The rear right leg of a 38.6 kg spraying drone joins a socket under the frame to a coupler on the landing skid. Take as datum the point where the socket's axis meets the frame's underside, with x outboard, y forward and z up. That axis falls at 41° and heads 30° outboard of straight aft; its 20.15 mm bore runs from 23 to 53 mm along it, crossed level by an M4 bolt at 31 mm. The coupler's 20.2 mm bore lies along y with its middle at (161, -79, -268) mm; the leg enters from the rear as far as the middle, and an M3 bolt crosses along x 14.5 mm behind it. A battery slides out aft, its side 20 mm inboard of the datum. A hard landing pushes up with 263 N at the coupler, outdoors and in the wet. We build 300 a year.

The two ends point in different directions and neither may move, so one tube with two bends joins them. I use 20 x 1.5 mm aluminium 6061, bent in the softer T4 temper and then aged to T6, because the aged tube would be liable to crack in the bends.

The landing force acts 148 mm sideways from the socket's mouth: 263 x 0.148 = 39 N m. With a section modulus of 375 mm³ that gives 104 MPa, less than half the yield.

The tube runs on along the socket's axis to a knee 295 mm from the datum, then down to a heel at the skid's height, and forward into the coupler. This keeps it outboard of the battery's path. Both bends have a 45 mm centre-line radius, so one bending die serves, with about 32 mm of straight tube between them. The cross holes are drilled after bending, 4.1 mm for the M4 bolt and 3.4 mm for the M3, so they line up with the finished ends.

CAD program (build123d, mm):

```python
"""Rear right leg. The origin is on the ground under the middle of the drone; the brief's datum lies at (107, -211, 284)."""

from build123d import *

CLEAR = {3: 3.4, 4: 4.5, 5: 5.5}  # clearance holes of the metric screws
ARM_Z = 308
DECK_GAP = 42
PLATE_T = 3
DECK_Z = ARM_Z - DECK_GAP / 2
BELLY_Z = DECK_Z - PLATE_T
LEG_D, LEG_WALL, LEG_BEND_R, LEG_SLOPE, SKID_X, SKID_Z = 20, 1.5, 45, 41, 268, 16
LEGS = {  # end, where its axis meets the frame, heading off the long axis, run to the knee, y of the heel, y of the coupler
    "front": (1, (104, 245), 29, 228, 348, 250), "rear": (-1, (107, -211), 30, 295, -386, -290)}
SHOE_SEAT = 23
SHOE_BOLT_X, SHOE_BOLT_HOLE = 31, 4.1  # the cross bolt that keeps a leg from turning in its socket
COUPLER_BOLT = 14.5


def shoe_top_at(leg, side):
    """The leg socket's seat under the frame, x along the leg's heading."""
    end, (x, y), heading = LEGS[leg][:3]
    return Pos(side * x, y, BELLY_Z) * Rot(0, 0, end * (90 - side * heading))


def shoe_at(leg, side):
    return shoe_top_at(leg, side) * Rot(0, LEG_SLOPE, 0)


def rod(d, start, end):
    """A cylinder between two points."""
    start, end = Vector(start), Vector(end)
    return Solid.make_cylinder(d / 2, (end - start).length, Plane(start, z_dir=end - start))


def leg_corners(leg, side):
    """The leg's centre line, from its socket to its coupler."""
    run, heel, coupler = LEGS[leg][3:]
    return [*((shoe_at(leg, side) * Pos(s, 0, 0)).position for s in (SHOE_SEAT, run)), Vector(side * SKID_X, heel, SKID_Z), Vector(side * SKID_X, coupler, SKID_Z)]


def leg_bolt_at(leg, side):
    """The middle of a leg's cross bolt, z pointing outward."""
    return shoe_at(leg, side) * Pos(SHOE_BOLT_X, 0, 0) * Rot(90 * LEGS[leg][0] * side, 0, 0)


leg = "rear"
side = 1

corners = leg_corners(leg, side)
bolt = corners[-1] + Vector(0, LEGS[leg][0] * COUPLER_BOLT, 0)
with BuildPart() as tube:
    with BuildLine() as line:
        FilletPolyline(corners, radius=LEG_BEND_R)
    with BuildSketch(Plane(corners[0], z_dir=corners[1] - corners[0])):
        Circle(LEG_D / 2)
        Circle(LEG_D / 2 - LEG_WALL, mode=Mode.SUBTRACT)
    sweep(path=line.wire())
    add(rod(CLEAR[3], bolt - Vector(LEG_D, 0, 0), bolt + Vector(LEG_D, 0, 0)), mode=Mode.SUBTRACT)
    add(leg_bolt_at(leg, side) * rod(SHOE_BOLT_HOLE, (0, 0, -LEG_D), (0, 0, LEG_D)), mode=Mode.SUBTRACT)

result = tube.part
```
